The upper body of an air-opened adhesive valve houses its piston and joins the 24 mm square fluid body below; 300 a year. Measured up from the joint on the needle's axis, a 6.97 mm guide bush reaches 19.8 mm, with a 3 x 1.5 mm O-ring above it round the 3.02 mm needle; the piston, 15.8 mm wide and sealed for a 16 mm bore, rests from 36 to 44 mm and rises 2 mm, and a spring 13 mm wide needs 16 mm between it and a cap held by four M3 screws on a 17 mm square. Air at up to 7 bar enters under the piston through an M5 fitting on the left, a bracket holds the rear with two M3 screws 17 mm apart at 21 mm, and leaks round the bush must be visible from the front.

Piston and bush share one needle, so their bores must line up. The body is milled from 6061-T6 square bar, 24 x 24 x 60 mm. The 16 mm bore comes from above, 32 mm deep; the bush's seat and O-ring groove come from below, zeroed on the milled outline.

The 60 mm height gives the spring its 16 mm over the resting piston. The bore's floor at 28 mm leaves 8 mm under the piston, where the M5 port enters at 31.5 mm. The wall is 4 mm there, enough for five turns of M5 thread. At 7 bar the hoop stress is only 0.7 x 8 / 4 = 1.4 MPa.

The groove is 5.5 mm wide and 2 mm high, and squeezes the O-ring by 17%. An 11 mm square window opens the front and passes right round the bush, which is still held for 5 mm below it and nearly 4 mm above. The bracket's threads lie in the solid part under the bore.

The part in build123d (millimetres):

```python
"""Valve cylinder."""

from build123d import *

X, Y, Z = Vector(1, 0, 0), Vector(0, 1, 0), Vector(0, 0, 1)
CUT = Mode.SUBTRACT


def both(size, about=0):
    return about - size, about + size


def grid(xs, ys, zs):
    xs, ys, zs = (v if isinstance(v, tuple) else (v,) for v in (xs, ys, zs))
    return [Vector(x, y, z) for x in xs for y in ys for z in zs]


def facing(point, way, across=None):
    """The place at a point whose z axis points one way."""
    return Location(Plane(point, x_dir=across, z_dir=way))


G14 = 13.16  # ISO 228 G1/4
PITCH = {3: 0.5, 4: 0.7, 5: 0.8, 6: 1, 7: 0.75, 8: 1.25, 10: 1.5, 12: 1, G14: 1.337, 16: 1, 22: 1, 40: 1.5}
LEAD_IN = 0.5
DRILL_POINT = 0.3  # length of a 118 degree point, in diameters
VALVE_W = 24
CYLINDER_H = 60
VALVE_SCREW = 8.5
BORE_D = 16
BORE_FLOOR = 28
AIR_PORT_Z = 31.5
BUSH_D = 7
BUSH_ENDS = (-3, 20)
GLAND_D = 5.5
GLAND_L = 2
LEAK_WINDOW, LEAK_WINDOW_Z, LEAK_WINDOW_DEPTH = (11, 11), 10.5, 17
CYLINDER_SCREW_Z = 21


def block(xs, ys, zs, mode=Mode.ADD, r=0):
    """A box between two values on each axis, with its upright edges rounded by r."""
    with BuildSketch(Plane.XY.offset(min(zs))) as plan:
        with Locations((sum(xs) / 2, sum(ys) / 2)):
            Rectangle(abs(xs[1] - xs[0]), abs(ys[1] - ys[0]))
        if r:
            fillet(plan.vertices(), r)
    extrude(plan.sketch, abs(zs[1] - zs[0]), mode=mode)


def turned(profile, mode=Mode.ADD):
    """A section of (diameter, z) corners, revolved about z."""
    with BuildSketch(Plane.XZ) as half:
        Polygon(*[(d / 2, z) for d, z in profile], align=None)
    revolve(half.sketch, Axis.Z, mode=mode)


def bored(steps, points, way):
    """Holes of (diameter, depth) corners that start at the points and run one way."""
    with BuildPart() as hole:
        turned([(0, 0), *steps] + ([(0, steps[-1][1])] if steps[-1][0] else []))
    add([facing(p, way) * hole.part for p in points], mode=CUT)


def drilled(d, points, way, through):
    bored([(d, 0), (d, through)], points, way)


def tapped(m, points, way, depth):
    """Blind threads; the core hole runs two pitches deeper."""
    core, end = m - PITCH[m], depth + 2 * PITCH[m]
    bored([(m, 0), (m, depth), (core, depth), (core, end), (0, end + DRILL_POINT * core)], points, way)


def window(size, place, through, r=0):
    """A rectangular cut-out, from a face inward."""
    with BuildPart() as opening:
        block(both(size[0] / 2), both(size[1] / 2), (-through, 0), r=r)
    add(place * opening.part, mode=CUT)


half, floor = VALVE_W / 2, CYLINDER_H - BORE_FLOOR
guide, gland = BUSH_ENDS[1], BUSH_ENDS[1] + GLAND_L
with BuildPart() as cylinder:
    block(both(half), both(half), (0, CYLINDER_H), r=1.5)
    bored([(BORE_D + 2 * LEAD_IN, 0), (BORE_D, LEAD_IN), (BORE_D, floor)], [(0, 0, CYLINDER_H)], -Z)
    bored([(BUSH_D + 0.6, 0), (BUSH_D, 0.3), (BUSH_D, guide), (GLAND_D, guide), (GLAND_D, gland), (3.2, gland), (3.2, BORE_FLOOR)], [(0, 0, 0)], Z)
    window(LEAK_WINDOW, facing((0, -half, LEAK_WINDOW_Z), -Y, X), LEAK_WINDOW_DEPTH, 2.5)
    drilled(5, [(-half, 0, AIR_PORT_Z)], X, half / 2)
    tapped(3, grid(both(VALVE_SCREW), both(VALVE_SCREW), CYLINDER_H), -Z, 6.5)
    tapped(3, grid(both(VALVE_SCREW), half, CYLINDER_SCREW_Z), -Y, 7.5)

result = cylinder.part
```
